Design the earth pin of a 16 A industrial mains plug to IEC 60309-2, 7 mm across. Measure from the shroud's floor, z = 0; the pin's tip is level with the shroud's mouth at z = 37. A plastic carrier holds the pin in a bore of 6.9 mm through its 3 mm floor, widening to 7.0 at z = -9, where it ends. From there to z = -22 a space 11 mm across is free. A plastic disc closes it, and through a 6.4 mm hole on the pin's axis comes a 2.5 mm² core in a 2.2 mm ferrule. Service staff must be able to change that core with hand tools. Behind z = -14 they can reach the pin from one side, where 9.6 mm is free from its axis. It carries fault current only. It may take the full 150 N cable pull. Rain, -25 to +50 °C; 20,000 a year.

The pin must conduct, stay put under 150 N and release its wire to a screwdriver. Cold heading suits a thick head on a slimmer shank. Turned from 9.5 mm bar, the 46 mm shank would lose 32 of 71 mm², about a third of the whole blank. Brass C260 is ductile enough to head, and nickel protects it in the rain.

The 9.5 mm head seats on the carrier at z = -9. If the socket grips the pin while the plug is pulled, the head's ring of 32 mm² presses on the plastic with 150 / 32 = 4.7 MPa. A pull through the core draws the head the other way, onto the disc at -22. There a ring of 38.7 mm² round the 6.4 mm hole bears it, at 150 / 38.7 = 3.9 MPa. The disc also keeps the pin from being pushed back.

A hole 3.5 mm wide and 9 deep takes the ferrule. The wall of 3 mm beside it gives an M3 clamping screw six turns of thread. At z = -17.5 its 5.6 mm head clears the carrier, which ends at -14, by 0.7 mm. The tip narrows to 4.6 mm over the last 2 mm, to find the socket.

The part in CadQuery (millimetres):

```python
"""Earth pin."""

import cadquery as cq

SHROUD_L = 37
EARTH_D = 7
PIN_SEAT, PIN_END, PIN_HEAD, PIN_WIRE, PIN_WIRE_L, PIN_SCREW = -9, -22, 9.5, 3.5, 9, -17.5


def turned(*points):
    """Revolves a profile of (diameter, z) about z."""
    return cq.Workplane("XZ").polyline([(d / 2, z) for d, z in points]).close().revolve(360, (0, 0), (0, 1))


def pin_profile(d):
    return [(0, SHROUD_L), (d - 2.4, SHROUD_L), (d - 0.8, SHROUD_L - 0.7), (d, SHROUD_L - 2), (d, PIN_SEAT), (PIN_HEAD, PIN_SEAT),
            (PIN_HEAD, PIN_END), (PIN_WIRE, PIN_END), (PIN_WIRE, PIN_END + PIN_WIRE_L), (0, PIN_END + PIN_WIRE_L)]


d = EARTH_D

contact = turned(*pin_profile(d))
screw = cq.Workplane("YZ", origin=(0, 0, PIN_SCREW)).circle(1.5).extrude(PIN_HEAD)  # M3

result = contact.cut(screw)
```
